This plate closes the aft end of a survey vehicle's chassis and carries everything behind it. Positions are from the hull's axis, to starboard and up.

Four rails end against its forward face, at (±167, ±125), each with an M10 thread. On its aft face sits a Ø280 drive housing, held by eight M8 screws on a 252 circle, the first at 22.5°. Connectors and plugs on the housing's end need an open middle, Ø190 or more. The housing with its fins weighs about 80 kg, centred 0.4 m aft.

The stern fairing hangs on three Ø16 pins that it slides along, at radius 212: straight down, and 20° below the horizontal on each side. Each carries 1.9 kN. An oil compensator hangs on the forward face by M8 screws at (±74, -165).

The fairing's inside is at radius 239, and 231 above height 88. Lifts reach twice the weight. Sea water; ten a year.

At twice its weight the drive housing pulls with 1.6 kN at 0.4 m, about 630 N m. Over the 250 mm between upper and lower rails that is 1.3 kN in each M10 screw, which is modest. A flat plate will do: 6061, 20 thick, cut by laser and anodised.

The thickness serves the pins. They are pressed into reamed holes, 0.03 under size, and 20 mm of grip holds them square while the fairing slides.

The outline is a disc of radius 224, which clears the fairing's ledge by 7. At the pins that would leave only 4 mm of metal outside the hole, so a round boss there goes out to 233.5. All three bosses lie below the ledge.

The middle is open to Ø200 for the plugs, and leaves 21 mm of metal inside the housing's screw holes. The compensator's threads are tapped through. Three Ø56 holes lighten the plate.

CAD program (build123d, mm):

```python
"""Tail bulkhead."""

import math
from build123d import *

STERN_PIN = (16, 60)
STERN_PIN_R = 212
STERN_PIN_ANGLES = (-20, -90, -160)
FRAME_R = 233.5
FRAME_T = 20
RAIL_Y, RAIL_Z = (152, 182), (115, 135)  # flat bars, at these distances from both middle planes
RAIL_MID_Y = sum(RAIL_Y) / 2
RAIL_MID_Z = sum(RAIL_Z) / 2
TAIL_BULKHEAD_R = 224
COMPENSATOR_Z = -165
COMPENSATOR_EARS = 74
TAIL_PCD = 252
PIN_PRESS = 0.03
PITCH = {3: 0.5, 4: 0.7, 5: 0.8, 6: 1, 8: 1.25, 10: 1.5, 12: 1.75, 16: 2, 20: 2.5}
CLEAR = {3: 3.4, 4: 4.5, 5: 5.5, 6: 6.6, 8: 9, 10: 11}
DOWN = (Align.CENTER, Align.CENTER, Align.MAX)


def sin(degrees):
    return math.sin(math.radians(degrees))


def cos(degrees):
    return math.cos(math.radians(degrees))


def circle_of(pcd, count, start=0):
    return [(pcd / 2 * cos(start + k * 360 / count), pcd / 2 * sin(start + k * 360 / count)) for k in range(count)]


def corners(x, y, about=(0, 0)):
    return [(about[0] + i * x, about[1] + j * y) for i in (-1, 1) for j in (-1, 1)]


def on_level(points, z):
    return [Pos(x, y, z) for x, y in points]


def core_drill(size, pitch=None):
    return round(size - (pitch or PITCH[size]) + 0.001, 1)


def tapped(places, size, depth, blind=True):
    """Tapped holes that go down from each place; a blind one is drilled three pitches deeper."""
    with Locations(*places):
        Cylinder(size / 2, depth, align=DOWN, mode=Mode.SUBTRACT)
        if blind:
            Cylinder(core_drill(size) / 2, depth + 3 * PITCH[size], align=DOWN, mode=Mode.SUBTRACT)


def drilled(places, d, depth, above=0):
    """Plain holes that go down from each place."""
    with Locations(*[place * Pos(0, 0, above) for place in places]):
        Cylinder(d / 2, depth + above, align=DOWN, mode=Mode.SUBTRACT)


STERN_PINS = [(STERN_PIN_R * cos(angle), STERN_PIN_R * sin(angle)) for angle in STERN_PIN_ANGLES]
RAIL_CORNERS = corners(RAIL_MID_Y, RAIL_MID_Z)


def plate(outline, thickness, *threads):
    """A laser-cut plate on z = 0; threads: (size, points), tapped through."""
    with BuildPart() as piece:
        extrude(outline, amount=thickness)
        for size, points in threads:
            tapped(on_level(points, thickness), size, thickness, blind=False)
    return piece.part


def holes(points, d):
    with Locations(*points):
        Circle(d / 2, mode=Mode.SUBTRACT)


def pair(offset, y=0):
    return [(-offset, y), (offset, y)]


def tail_bulkhead_outline():
    with BuildSketch() as outline:
        Circle(TAIL_BULKHEAD_R)
        with Locations(*STERN_PINS):
            Circle(FRAME_R - STERN_PIN_R)
        holes(RAIL_CORNERS, CLEAR[10])
        holes([(0, 0)], 200)
        holes(circle_of(TAIL_PCD, 8, 22.5), CLEAR[8])
        holes([(0, 178), *pair(178)], 56)
    return outline.sketch


TAIL_BULKHEAD_THREADS = [(8, pair(COMPENSATOR_EARS, COMPENSATOR_Z))]

blank = plate(tail_bulkhead_outline(), FRAME_T, *TAIL_BULKHEAD_THREADS)
with BuildPart() as bulkhead:
    add(blank)
    drilled(on_level(STERN_PINS, FRAME_T), STERN_PIN[0] - PIN_PRESS, FRAME_T)

result = bulkhead.part
```
